A crop-spraying drone's hub needs a cover from below that keeps splash off its electrics. Measured from the hub's axis and the plane of its six arms, the hub plate reaches 158 mm between arms and 160 mm along them, and four M4 standoffs at (±28, ±140) end 32 mm below the plane; a tank's top lies 83 mm below it. The 40 mm arms leave every 60° in grommets for a 47 mm hole, shared half and half with an upper cover; between the grommets a rubber strip fills the 1.2 mm seam between the two covers. Four leg sockets start 24.5 mm below the plane at (±124.7, ±68) and lean outward by 23.5°, each with a 26 mm barrel and a 46 mm wide flange from 27 mm inboard to 5 mm outboard of its axis, and they must drop out with the shell in place. Lead grommets need a 42 mm hole on the axis and a 17 mm hole 57 mm to the rear. The volume is 200 a year.

The shell carries no load beyond its own weight, so a thin skin will do. At 200 a year an injection mould is hard to pay for. I vacuum-form it in ABS to a 1.7 mm wall, then trim the openings. Forming asks for draft and soft edges: the sides lean 3° and the floor's outer edge has a 6 mm radius.

The floor rests on the standoffs, so the shell is 33.7 mm deep from the arm plane, less 0.6 mm for half of the seam. Its flats lie 166 mm from the axis. Beside the plate that leaves about 5 mm inside the wall. At each arm the wall steps out to a flat face at 177 mm, so that the grommet sits on a plane surface.

The leg windows follow the socket's outline where it crosses the floor. They also reach inboard to where its flange starts at the plate, so the leaning sockets drop straight down. They are left wide, and a separate soft lip has to close the gap.

The model, in FreeCAD:

```python
"""Lower shell. Built as it is formed, with its floor on top."""

import FreeCAD as App
import Part
from FreeCAD import Vector
from math import cos, radians, sin, tan

ARMS = 6
ARM_ANGLES = [360 / ARMS * k for k in range(ARMS)]
ARM_Z = 595
CLEAR = {3: 3.4, 4: 4.5, 5: 5.5}  # clearance holes for M3 to M5
PLATE_T, PLATE_GAP = 2.5, 44
PLATE_Z = PLATE_GAP / 2 + PLATE_T
STANDOFF_L = 10
BELLY_SCREWS = (28, 140)
SIGNAL_HOLE_Y = 57
SIGNAL_HOLE_D = 17
LEAD_HOLE_D = 42
SHELL_FLAT, SHELL_TIP, SHELL_WALL, SHELL_DRAFT, SHELL_EDGE, SEAM = 166, 177, 1.7, 3, 6, 1.2
BOSS_TIP_Y, BOSS_ROOT_Y = 38, 46
SHELL_Z = PLATE_GAP / 2 + STANDOFF_L + SHELL_WALL
ARM_HOLE_D = 47
LEG_Y, LEG_SPLAY = 68, 23.5
SKID_X = 363
FOAM_D = 45
SKID_Z = FOAM_D / 2
LEG_SPAN = (ARM_Z - PLATE_Z - SKID_Z) / cos(radians(LEG_SPLAY))  # from the skid's axis to the bottom plate
LEG_TOP_X = SKID_X - LEG_SPAN * sin(radians(LEG_SPLAY))
BARREL_R = 13
FLANGE_X, FLANGE_W, FLANGE_R = (-27, 5), 46, 5.5


def spin(x, y, angle):
    a = radians(angle)
    return x * cos(a) - y * sin(a), x * sin(a) + y * cos(a)


def corners(x, y):
    return [(x, y), (-x, y), (-x, -y), (x, -y)]


def rounded(points, inset, z):
    """A counterclockwise polygon of (x, y, corner radius), moved inward by the inset, as a wire at height z."""
    up = Vector(0, 0, 1)
    arcs = []
    for k, (x, y, radius) in enumerate(points):
        corner = Vector(x, y, z)
        before = Vector(*points[k - 1][:2], z)
        after = Vector(*points[(k + 1) % len(points)][:2], z)
        u = (corner - before).normalize()
        v = (after - corner).normalize()
        n_u, n_v = up.cross(u), up.cross(v)  # into the polygon
        n_mid = (n_u + n_v).normalize()
        side = 1 if u.cross(v).z > 0 else -1  # -1 at a hollow corner
        reach = radius * tan(u.getAngle(v) / 2)
        start, end = corner - u * reach, corner + v * reach
        middle = start + (n_u - n_mid) * (side * radius)
        arcs.append((start + n_u * inset, middle + n_mid * inset, end + n_v * inset))
    edges = []
    for k, arc in enumerate(arcs):
        edges.append(Part.LineSegment(arcs[k - 1][2], arc[0]).toShape())
        edges.append(Part.Arc(*arc).toShape())
    return Part.Wire(edges)


def hexagon_point(flat, y):
    """The point of a hexagon's side that lies y beside the line to its corner."""
    return (flat - abs(y) * sin(radians(30))) / cos(radians(30)), y


def shell_plan(inset, z):
    half = [(*hexagon_point(SHELL_FLAT, -BOSS_ROOT_Y), 6), (SHELL_TIP, -BOSS_TIP_Y, 11), (SHELL_TIP, BOSS_TIP_Y, 11), (*hexagon_point(SHELL_FLAT, BOSS_ROOT_Y), 6)]
    return rounded([(*spin(x, y, a), r) for a in ARM_ANGLES for x, y, r in half], inset, z)


def shell_body(inset=0, foot=SEAM / 2):
    """The outside of a half shell, or with an inset the room inside it; open toward -z."""
    top, lean = SHELL_Z - inset, tan(radians(SHELL_DRAFT))
    body = Part.makeLoft([shell_plan(inset + (z - SEAM / 2) * lean, z) for z in (foot, top)], True, True)
    rim = [e for e in body.Edges if e.CenterOfMass.z > top - 0.01]
    return body.makeFillet(SHELL_EDGE - inset, rim)


def half_shell(screws):
    shell = shell_body().cut(shell_body(SHELL_WALL, -1))
    for angle in ARM_ANGLES:
        start, way = Vector(*spin(SHELL_FLAT, 0, angle), 0), Vector(*spin(1, 0, angle), 0)
        shell = shell.cut(Part.makeCylinder(ARM_HOLE_D / 2, 20, start, way))
    for x, y in corners(*screws):
        shell = shell.cut(Part.makeCylinder(CLEAR[4] / 2, SHELL_Z + 1, Vector(x, y, 0)))
    return shell


def leg_windows():
    """Room for the leg sockets, which go in along the legs and drop straight out with the whole landing gear."""
    lean, drop = radians(LEG_SPLAY), SHELL_Z - PLATE_Z
    shift = LEG_TOP_X + drop * tan(lean)
    x0, x1 = LEG_TOP_X + FLANGE_X[0] / cos(lean) - 1.5, shift + FLANGE_X[1] / cos(lean) + 1
    length, width = x1 - x0, FLANGE_W + 2
    windows = []
    for sx, sy in corners(1, 1):
        corner = Vector(sx * (x0 + x1) / 2 - length / 2, sy * LEG_Y - width / 2, PLATE_Z)
        flange = Part.makeBox(length, width, SHELL_Z, corner)
        flange = flange.makeFillet(FLANGE_R, [e for e in flange.Edges if e.BoundBox.ZLength > 1])
        barrel = Part.makeCylinder(BARREL_R / cos(lean) + 1, SHELL_Z, Vector(sx * shift, sy * LEG_Y, PLATE_Z))
        windows += [flange, barrel]
    return windows


shell = half_shell(BELLY_SCREWS)
for window in leg_windows():
    shell = shell.cut(window)
shell = shell.cut(Part.makeCylinder(LEAD_HOLE_D / 2, SHELL_Z + 1))
shell = shell.cut(Part.makeCylinder(SIGNAL_HOLE_D / 2, SHELL_Z + 1, Vector(0, -SIGNAL_HOLE_Y, 0)))

result = shell
Part.show(result)
```
